Each front wheel of a 57 kg patrol robot is guided by an upper and a lower arm, and one design must serve in all four places, 400 a year. From the inner pivot's axis as datum: the arm swings 9° each way on a fixed steel sleeve, 11.95 mm in diameter and 70 mm long, held between two plates. At 100 mm an upright hangs on a parallel M8 bolt through a sleeve 26 mm long. At 66 mm, on the upper arms only, a damper's eye sits on the same kind of sleeve and bolt, and pushes with up to 350 N, 25° off the vertical. A kerb pushes fore or aft with 350 N, in line with a kingpin 135 mm out. Road spray and grit reach everything.

Four places and one design mean a shape that is symmetrical about its middle plane and has the damper's holes even where no damper hangs. It is milled from aluminium plate to 20 mm thickness.

The root is 67.8 mm long. With the 1 mm flanges of two bronze bushes it fills the 70 mm sleeve and leaves 0.2 mm of play. That width also sets the bushes' middles 57.8 mm apart, so the kerb's 350 N × 135 mm puts about 820 N on each. The 14 mm bore for both bushes is reamed in line.

Outward the arm becomes a fork with a 26.1 mm gap, 0.1 mm over the sleeves, so that the bolts can clamp them. Its legs are 12 mm thick. At the damper's holes they carry about 211 N × 34 mm, which is 5 MPa, and a kerb bends each sideways with 175 N × 34 mm, some 22 MPa, so stiffness and room for the bolts set the size, not strength. A window between root and fork removes idle metal.

The model, in CadQuery:

```python
"""Wishbone. All four are alike."""

import cadquery as cq

LONG_SLEEVE = 70
MILLED_PLAY = 0.1
FORK = 26
ARM_T = 20
MILLED_FORK = FORK + MILLED_PLAY
LEAD_IN = 0.5
BUSH_D = 14
BOLT_HOLE = 8.4
ARM_L = 100
ARM_ROOT = LONG_SLEEVE / 2 - 1.1
ARM_LEG = 12
DAMPER_AT = 66


def outline(corners):
    """A plate of the arm's thickness from corners (u, v, radius)."""
    plate = cq.Workplane("XY").polyline([c[:2] for c in corners]).close().extrude(ARM_T / 2, both=True)
    for u, v, r in corners:
        plate = plate.edges(cq.selectors.NearestToPointSelector((u, v, 0))).fillet(r)
    return plate


def seat(x, d, length):
    """A bore across the arm at x, with a lead-in at each end."""
    r, end = d / 2, length / 2
    return (
        cq.Workplane("XY", origin=(x, 0, 0))
        .polyline([
            (0, -end),
            (r + LEAD_IN, -end),
            (r, -end + LEAD_IN),
            (r, end - LEAD_IN),
            (r + LEAD_IN, end),
            (0, end),
        ])
        .close()
        .revolve(360, (0, 0, 0), (0, 1, 0))
    )


root, gap, leg = ARM_ROOT, MILLED_FORK / 2, FORK / 2 + ARM_LEG
half = [(-10, root, 2), (16, root, 10), (54, leg, 20), (ARM_L + 10, leg, 2), (ARM_L + 10, gap, 3), (DAMPER_AT - 19, gap, 6)]

p = outline([*half, *[(u, -v, r) for u, v, r in half[::-1]]])
p = p.cut(outline([(12, 24, 6), (39, 18, 6), (39, -18, 6), (12, -24, 6)]))
p = p.cut(seat(0, BUSH_D, 2 * root))
for x in (DAMPER_AT, ARM_L):
    p = p.cut(seat(x, BOLT_HOLE, 2 * leg))

result = p
```
